Design the pin on which a robot's wheel rocker tilts, 2 degrees each way, whenever the floor is uneven. There are two in a robot, so 1,000 a year.

The rocker has a bronze sleeve, 79 mm long, with a 20 mm bore that closes by about 0.05 mm when it is pressed in. Two fixed lugs, each 10 mm thick and bored 20 mm, stand on either side with 80 mm between them. The pin can only be fitted from one side, through a 40 mm hole in the frame, and fitters must be able to draw it out the same way.

In a hard stop the whole robot, some 770 kg, may rest on the two rockers: allow 4 kN on each pin. It works close to a dusty floor.

At 4 kN the pin bends between the lugs. With the load spread along the sleeve, the moment is 2,000 N × (45 - 20) mm = 50 N·m, which gives 65 MPa in a 19.9 mm shank. Blackened C45 carries that easily, and the sleeve sees only 2.5 MPa.

The shank is 0.1 mm under the nominal bore. Half of this play remains once the sleeve has closed, so the pin still slides in by hand.

It is turned from bar in one piece. A head of 28 mm diameter and 5 mm thickness stops it against the near lug and passes the 40 mm hole. Beyond the far lug, 0.8 mm clear of it, a 12 mm groove takes a DIN 6799 clip. The tail behind the groove is 15 mm thick, as that clip needs. To remove the pin, a fitter pulls the clip and draws it out. Chamfers of 1 mm lead it through sleeve and lugs.

The model, in CadQuery:

```python
"""Pivot pin."""

import cadquery as cq

PLATE = 10
PIVOT_D = 20
PIVOT_PLAY = 0.8
SLEEVE_L = 80

end, d = SLEEVE_L / 2 + PLATE, PIVOT_D - 0.1  # the sleeve's bore closes by half of this play when it is pressed in
groove = end + PIVOT_PLAY

pin = (
    cq.Workplane("XY", origin=(0, 0, -end - 5))
    .circle(28 / 2)
    .extrude(5)
    .faces(">Z")
    .workplane()
    .circle(d / 2)
    .extrude(end + groove)
    .faces(">Z")
    .edges()
    .chamfer(1)
    .faces(">Z")
    .workplane()
    .circle(12 / 2)
    .extrude(1.35)  # DIN 6799 groove
    .faces(">Z")
    .workplane()
    .circle(15 / 2)
    .extrude(6 - 1.35)
    .faces(">Z")
    .edges()
    .chamfer(1)
)

result = pin
```
